The rear housing of a servo motor, 500 a year, supports the shaft's floating bearing and the resolver. From its joint with the main housing, rearward positive, a 28 x 8 bearing runs from -17 to -9 mm, with two wave washers 1.7 mm high behind it, the resolver (36.83 mm across, with a 2.36 mm rim ahead of a groove) starts at -5 mm, and the cover seats at +17 mm over a 56 mm opening, with M3 screws on a 70 mm circle, 30 degrees from vertical. The main housing, 70 mm square with corner flutes, offers a 60 mm bore with a 57 x 1.5 O-ring, M4 threads on a 68 mm circle, 30 degrees from level, and a 3 mm dowel that stands out 3.5 mm at radius 33.7 mm, 19 degrees above level on the right seen from the rear; the bearing load reaches 146 N, seven leads pass at radius 23.5 mm, 50 degrees below level on the same side, in a 6.6 mm bush, and an earth screw is needed.

Bearing and resolver have to be concentric with the main bore, so the piece is turned at both ends from 6061 square bar and then milled, drilled and tapped.

A spigot 9 mm long centres it and carries the O-ring. A 35 mm boss reaches forward over the bearing. Its seat is 28.02 mm, loose enough for the outer ring to slide, and ends in a shoulder for the wave washers.

On the other side the resolver drops 2 mm into a 36.88 mm seat. A land round it stands level with the top of the resolver's rim, so a flat cleat under an M3 screw rests on both and clamps the rim, and the resolver can still be turned to its zero first. The wall is 6 mm thick where the M3 threads and the 6.5 mm lead hole go through. The M4 heads are sunk 5 mm, under the cover.

The model, in build123d:

```python
"""Rear housing. z = 0 is its joint with the main housing, and +z is rearward.

The ..._Z constants count from the motor's front flange face, 171 mm ahead of that joint. Angles are as seen from the rear.
"""

import math
from build123d import *

FRAME = 70
FLUTE_DEPTH, FLUTE_R, LIP_R = 12.5, 6.5, 2.5
FRONT_L, MAIN_L, REAR_L = 41, 130, 17
REAR_Z = FRONT_L + MAIN_L
TIE_PCD, TIE_ANGLES = 68, (30, 150, 210, 330)
TIE_CBORE = 7.5
EDGE, SEAM = 0.4, 0.25  # broken edges and lead-ins; the broken edges at the housings' seams
M4_CLEAR = 4.5
TAP_DRILL = {3: 2.5, 4: 3.3, 5: 4.2}
SPIGOT_BORE, SPIGOT_PLAY = 60, 0.05
REAR_SPIGOT_L = 9
SEAL_GROOVE_D, SEAL_GROOVE_W, SEAL_GROOVE_IN = 57.6, 2, 2  # for an O-ring 57 x 1.5
REAR_CBORE_L = 5
DOWEL_AT = 33.7
DOWEL_ANGLE = 19
DOWEL_CLEAR = 3.2
DOWEL_IN = 4.5
TEETH = 9
TOOTH_PITCH = 360 / TEETH
TOOTH_ANGLES = [270 + k * TOOTH_PITCH for k in range(TEETH)]
REAR_BEARING, FLOAT_PLAY = (12, 28, 8, 17.1), 0.02  # 6001; its outer ring floats
REAR_BEARING_Z, BOSS_Z, BOSS_D, BOSS_LEAD, REAR_THROAT_D = 154, 153, 35, 0.8, 22
WAVES = 2
WAVE_T = 0.3
WAVE_H = 1.4
WAVE_Z = REAR_BEARING_Z + REAR_BEARING[2]
RESOLVER_Z = 166
RESOLVER_RIM = 2.36
RESOLVER_SEAT_D = 36.88
RESOLVER_SEAT_L = 2
FLOOR_Z = RESOLVER_Z + RESOLVER_SEAT_L
WIRE_ROOM_D, LAND_D = 56, 50.5
LAND_Z = RESOLVER_Z + RESOLVER_RIM  # each cleat is a lever: heel on this land, toe on the resolver's rim
CLEAT_AT = 22.5
CLEAT_ANGLES = (30, 150, 270)
EARTH_AT = 22.2
EARTH_ANGLE = 0
PHASE_ANGLE, WIRE_HOLE_AT, WIRE_HOLE_D = TOOTH_ANGLES[1], 23.5, 6.5
COVER_PCD, COVER_ANGLES = 70, (60, 120, 240, 300)
COVER_TAP = 7.5
COVER_DRILL = 9.5


def polar(r, angle):
    return r * math.cos(math.radians(angle)), r * math.sin(math.radians(angle))


def circle_of(pcd, angles):
    return [polar(pcd / 2, a) for a in angles]


def half_section(points):
    """A closed outline of (diameter, z) points, to revolve about z."""
    with BuildSketch(Plane.XZ, mode=Mode.PRIVATE) as section:
        with BuildLine():
            Polyline([(d / 2, z) for d, z in points], close=True)
        make_face()
    return section.sketch


def drill_point(d):
    return d / 2 * math.tan(math.radians(20))


def tapped_holes(spots, z, way, size, tap, drill):
    """Blind threads, plain at the major diameter, from the face at z toward way (1 or -1)."""
    core = TAP_DRILL[size]
    section = half_section([(0, 0), (size, 0), (size, way * tap), (core, way * tap), (core, way * drill), (0, way * (drill + drill_point(core)))])
    hole = revolve(section, Axis.Z, mode=Mode.PRIVATE)
    return [Pos(x, y, z) * hole for x, y in spots]


def blind_hole(d, depth):
    """A drilled hole from z = 0 toward +z."""
    return revolve(half_section([(0, 0), (d, 0), (d, depth), (0, depth + drill_point(d))]), Axis.Z, mode=Mode.PRIVATE)


def body_corners():
    """The fluted square as (x, y, radius) corners, anticlockwise."""
    side, wall = FRAME / 2, FRAME / 2 - FLUTE_DEPTH
    quarter = [(side, wall, LIP_R), (wall, wall, FLUTE_R), (wall, side, LIP_R)]
    return [(x * c - y * s, x * s + y * c, r) for c, s in ((1, 0), (0, 1), (-1, 0), (0, -1)) for x, y, r in quarter]


def rounded_outline(corners):
    with BuildSketch(mode=Mode.PRIVATE) as outline:
        Polygon([(x, y) for x, y, _ in corners], align=None)
        for x, y, r in corners:
            if r:
                fillet(outline.vertices().sort_by_distance((x, y, 0))[0], r)
    return outline.sketch


def spigot_points(root, length, way):
    """(diameter, z) along a spigot with its O-ring groove, from the root to the tip."""
    d, tip = SPIGOT_BORE - SPIGOT_PLAY, root + way * length
    near, far = tip - way * (SEAL_GROOVE_IN + SEAL_GROOVE_W), tip - way * SEAL_GROOVE_IN
    return [(d, root), (d, near), (SEAL_GROOVE_D, near), (SEAL_GROOVE_D, far), (d, far), (d, tip - way * EDGE), (d - 2 * EDGE, tip)]


DOWEL_SPOT = polar(DOWEL_AT, DOWEL_ANGLE)


def rear_bearing_points():
    """(diameter, z) through the bearing seat to the wave washers' shoulder, from the boss."""
    face, seat, floor = BOSS_Z - REAR_Z, REAR_BEARING[1] + FLOAT_PLAY, WAVE_Z + WAVE_H + (WAVES - 1) * WAVE_T - REAR_Z
    return [(seat + 2 * BOSS_LEAD, face), (seat, face + BOSS_LEAD), (seat, floor), (REAR_THROAT_D, floor)]


def wire_room_points():
    """(diameter, z) through the wiring room and the resolver's seat, from the rear."""
    land, floor, seat = LAND_Z - REAR_Z, FLOOR_Z - REAR_Z, RESOLVER_Z - REAR_Z
    return [(WIRE_ROOM_D + 2 * EDGE, REAR_L), (WIRE_ROOM_D, REAR_L - EDGE), (WIRE_ROOM_D, land), (LAND_D, land), (LAND_D, floor),
            (RESOLVER_SEAT_D + 2 * EDGE, floor), (RESOLVER_SEAT_D, floor - EDGE), (RESOLVER_SEAT_D, seat), (REAR_THROAT_D, seat)]


FLOOR_THREADS = [*circle_of(2 * CLEAT_AT, CLEAT_ANGLES), polar(EARTH_AT, EARTH_ANGLE)]
WIRE_HOLE = polar(WIRE_HOLE_AT, PHASE_ANGLE)

boss = BOSS_Z - REAR_Z
with BuildPart() as housing:
    extrude(rounded_outline(body_corners()), amount=REAR_L)
    chamfer(housing.edges().group_by(Axis.Z)[-1], SEAM)
    revolve(half_section([(0, 0), *spigot_points(0, REAR_SPIGOT_L, -1), (BOSS_D, -REAR_SPIGOT_L), (BOSS_D, boss + EDGE), (BOSS_D - 2 * EDGE, boss), (0, boss)]), Axis.Z)
    revolve(half_section([(0, boss), *rear_bearing_points(), *wire_room_points()[::-1], (0, REAR_L)]), Axis.Z, mode=Mode.SUBTRACT)
    with Locations(Plane.XY.offset(REAR_L)), Locations(circle_of(TIE_PCD, TIE_ANGLES)):
        CounterBoreHole(M4_CLEAR / 2, TIE_CBORE / 2, REAR_CBORE_L, REAR_L)
    with BuildSketch():
        with Locations(WIRE_HOLE):
            Circle(WIRE_HOLE_D / 2)
        with Locations(FLOOR_THREADS):
            Circle(3 / 2)
    extrude(amount=-REAR_SPIGOT_L, mode=Mode.SUBTRACT)
    add(tapped_holes(circle_of(COVER_PCD, COVER_ANGLES), REAR_L, -1, 3, COVER_TAP, COVER_DRILL), mode=Mode.SUBTRACT)
    add(Pos(*DOWEL_SPOT, 0) * blind_hole(DOWEL_CLEAR, DOWEL_IN), mode=Mode.SUBTRACT)

result = housing.part
```
